Needed: 600 toothed pulleys a year, each driving the hollow input shaft of a robot's base joint.

Datum: the shaft's end face, which looks down.

- Shaft end: spigot 42 mm across, six M3 threads on a 35.5 mm circle, 5.2 mm deep, bore 29 mm.
- A cable sleeve, 26 mm across, which turns only with the slow joint, passes through the middle.
- Belt: HTD 5M, 9 mm wide, its middle 6.25 mm below the datum. It is put on from below, together with the motor.
- Motor pulley: 20 teeth, 46.5 mm away, with flanges 34.7 mm across on both sides. The step must be 1.6 to 1.
- The gear's casing begins 6 mm above the datum, and a fixed plate lies 20.5 mm below it.
- Torque up to 3.4 N m at starts; speed 3,300 rpm.
- Closed, dry housing.

A step of 1.6 from 20 teeth gives 32 teeth, 49.8 mm over the tips. The belt pulls with 3.4 N m / 25.5 mm = 130 N, which 6061-T6 bears easily. The blank is turned; the screw holes and tooth grooves are then cut in one set-up on the mill.

A 42 mm recess, 3 mm deep, centres the pulley on the shaft's spigot, so the screws only clamp. The 29 mm bore continues the shaft's and leaves 1.5 mm round the sleeve.

Only the upper side has a flange. The lower side stays open so that the belt can slip on from below; the motor pulley's two flanges keep it in line. The flange is 54 mm across and clears the motor pulley's by 2 mm.

The six M3 screws pass through 11.5 mm of metal. Between their holes and the tooth grooves about 3 mm remain. The heads stand on the lower face, 6 mm clear of the plate.

The part in CadQuery (millimetres):

```python
"""A1 pulley."""

import math
import cadquery as cq

LEAD_IN = 0.5
CLEAR = {3: 3.4, 4: 4.5, 5: 5.5, 10: 11}

# The reducer's input end
BORE = 29
IN_D = 42
IN_PCD = 35.5

# A round-tooth (HTD) belt's grooves: a round floor, flanks that open outward, and crests of that radius
PITCH = 5
LAND = 0.57
GROOVE = 3.12
DEPTH = 2.16
CREST = 0.48
FACE = 10.5
FLANK_ANGLE = 7

# The teeth lie about z = 0 with a flange above; the input end seats at floor
TEETH = 32
FLANGE = 4
FLOOR = 6.25


def polar(radius, angle, centre=(0, 0)):
    return centre[0] + radius * math.cos(math.radians(angle)), centre[1] + radius * math.sin(math.radians(angle))


def turn(spot, angle):
    return polar(math.hypot(*spot), math.degrees(math.atan2(spot[1], spot[0])) + angle)


half = FACE / 2
step = 360 / TEETH
tip = TEETH * PITCH / (2 * math.pi) - LAND
groove_radius = tip - DEPTH + GROOVE / 2
floor = (groove_radius, 0)

# The centre of the radius between the rim and the left flank of the groove that lies toward +x
r, flank = tip - CREST, math.radians(FLANK_ANGLE)
crest = polar(r, math.degrees(flank + math.asin((GROOVE / 2 + CREST - groove_radius * math.sin(flank)) / r)))
rim = math.degrees(math.atan2(crest[1], crest[0]))

left = [polar(GROOVE / 2, 90 + FLANK_ANGLE, floor), *(polar(CREST, angle, crest) for angle in (FLANK_ANGLE - 90, -40, rim))]
right = [(x, -y) for x, y in left]

# A pulley's toothed length, about z = 0
outline = cq.Workplane("XY", origin=(0, 0, -half)).moveTo(*right[3])
for k in range(TEETH):
    angle = k * step
    outline = (
        outline
        .threePointArc(turn(right[2], angle), turn(right[1], angle))
        .lineTo(*turn(right[0], angle))
        .threePointArc(turn(polar(GROOVE / 2, 180, floor), angle), turn(left[0], angle))
        .lineTo(*turn(left[1], angle))
        .threePointArc(turn(left[2], angle), turn(left[3], angle))
        .threePointArc(polar(tip, angle + step / 2), polar(tip, angle + step - rim))
    )
toothed = outline.close().extrude(FACE)

# The flange, with the seat for the input end
wheel = (
    toothed
    .union(cq.Workplane("XY", origin=(0, 0, half)).circle(round(tip + 2)).extrude(FLANGE))
    .faces(">Z").workplane(origin=(0, 0, 0))
    .hole(IN_D, half + FLANGE - FLOOR)
    .faces(">Z").edges(cq.selectors.RadiusNthSelector(0)).chamfer(LEAD_IN)
)

# The bore and the screw holes
result = (
    wheel
    .faces("<Z").workplane(origin=(0, 0, 0))
    .hole(BORE)
    .faces("<Z").workplane(origin=(0, 0, 0))
    .polarArray(IN_PCD / 2, 0, 360, 6)
    .hole(CLEAR[3])
)
```
